There is an access opening in the back of the robot's head, through which a technician reaches some plugs. It needs a cover that comes off and goes back without tools, hundreds of times, and cannot rattle or scratch.

The opening is 78 mm wide and 46 high, with 4 mm corners, cut straight through a 3 mm ABS wall. The wall's outside is curved sideways to a radius of 1,197 mm and straight up and down. Inside there is ample depth, but soft cables lie about, so no sharp edges. The cover is in full view and should follow the wall closely. It carries no load beyond a passing knock. Office air, 2,000 a year.

A soft plug needs no screws, catches or hinge, so I mould the cover in EPDM. It can't rattle, and it bends out of the hole when an edge is lifted.

The visible flange is 86 × 54 mm, which covers the opening's edge by 4 all round. Its back is moulded to the wall's 1,197 mm curve, so it lies close from end to end instead of standing off by 0.8 mm at both ends. It is 2 mm thick at the centre, with a rounded rim.

A hollow skirt behind it does the holding. It starts 0.3 mm a side larger than the opening, so it is squeezed as it goes in. It reaches 7 mm deep, 4 past the wall, and tapers by 1°, which helps it leave the mould. The skirt's wall is a little over 2 mm, thin enough to give, and its rounded end finds the hole and spares the cables.

The model, in build123d:

```python
"""Hatch cover. A soft cover on the back of the head, which holds by its skirt."""

import math
from build123d import *

CORNER_AT, CROWN_BEHIND = 97, 1000
DRAFT = 1
HEAD = ((471, 198.5), (623, 196.5))
HATCH_Z, HATCH, HATCH_THICK = 583, (86, 54, 8), 2
HATCH_RIM, HATCH_SKIRT, HATCH_GRIP = 4, 7, 0.3


def outline(half, z=0):
    """The plan of the body at this half width."""
    reach = math.hypot(CROWN_BEHIND + CORNER_AT, CORNER_AT)
    corner, r = Vector(CORNER_AT, CORNER_AT, z), half + CROWN_BEHIND - reach
    start = corner + Vector(CROWN_BEHIND + CORNER_AT, CORNER_AT) * (r / reach)
    quarter = [Edge.make_three_point_arc((start.X, -start.Y, z), (half, 0, z), start),
               Edge.make_three_point_arc(start, corner + Vector(1, 1).normalized() * r, (start.Y, start.X, z))]
    return Wire([edge.rotate(Axis.Z, turn) for turn in (0, 90, 180, 270) for edge in quarter])


def half_at(rows, z):
    """The half width of these rows at a height."""
    (z0, a), (z1, b) = next((pair for pair in zip(rows, rows[1:]) if z <= pair[1][0]), rows[-2:])
    return a + (b - a) * (z - z0) / (z1 - z0)


def drum(rows, inset=0, low=None, high=None):
    """The body through rows, set in by inset, from low to high."""
    low, high = rows[0][0] if low is None else low, rows[-1][0] if high is None else high
    levels = [low, *(z for z, _ in rows[1:-1] if low < z < high), high]
    return Solid.make_loft([outline(half_at(rows, z) - inset, z) for z in levels], ruled=True)


def tub(size, low, high, at=(0, 0), inset=0, draft=DRAFT, blend=0):
    """A rounded box (wide, long, corner) that has its size at low and narrows toward high, which may lie below; blend rounds that end."""
    with BuildPart() as part:
        for z, less in ((low, inset), (high, inset + abs(high - low) * math.tan(math.radians(draft)))):
            with BuildSketch(Plane((*at, z))):
                RectangleRounded(size[0] - 2 * less, size[1] - 2 * less, max(size[2] - less, 0.3))
        loft(ruled=True)
        if blend:
            fillet(part.edges().group_by(Axis.Z)[-1 if high > low else 0], blend)
    return part.part


def on_side(rows, y, z, inset=0):
    """A plane on the left wall, with z pointing out of it."""
    turn = math.asin(y / (half_at(rows, z) + CROWN_BEHIND))
    lean = (half_at(rows, z - 1) - half_at(rows, z + 1)) / 2
    r = half_at(rows, z) + CROWN_BEHIND
    plane = Plane((r * math.cos(turn) - CROWN_BEHIND, y, z), x_dir=(-math.sin(turn), math.cos(turn), 0), z_dir=(math.cos(turn), math.sin(turn), lean))
    return plane.offset(-inset)


def on_front(rows, z, inset=0):
    """A plane on the middle of the front wall, with z pointing out of it."""
    return Plane(Rot(0, 0, -90) * on_side(rows, 0, z, inset).location)


HATCH_PLACE = Rot(0, 0, 180) * on_front(HEAD, HATCH_Z).location


def hatch_saddle():
    """The head, as the cover meets it."""
    return HATCH_PLACE.inverse() * drum(HEAD)


with BuildPart() as part:
    add(tub(HATCH, -HATCH_THICK, HATCH_THICK, blend=1))
    add(hatch_saddle(), mode=Mode.SUBTRACT)
    skirt = tub(HATCH, 0.5, -HATCH_SKIRT, inset=HATCH_RIM - HATCH_GRIP, blend=1)
    add(skirt - tub(HATCH, -HATCH_SKIRT, 0.5, inset=HATCH_RIM + HATCH_THICK))

result = part.part
```
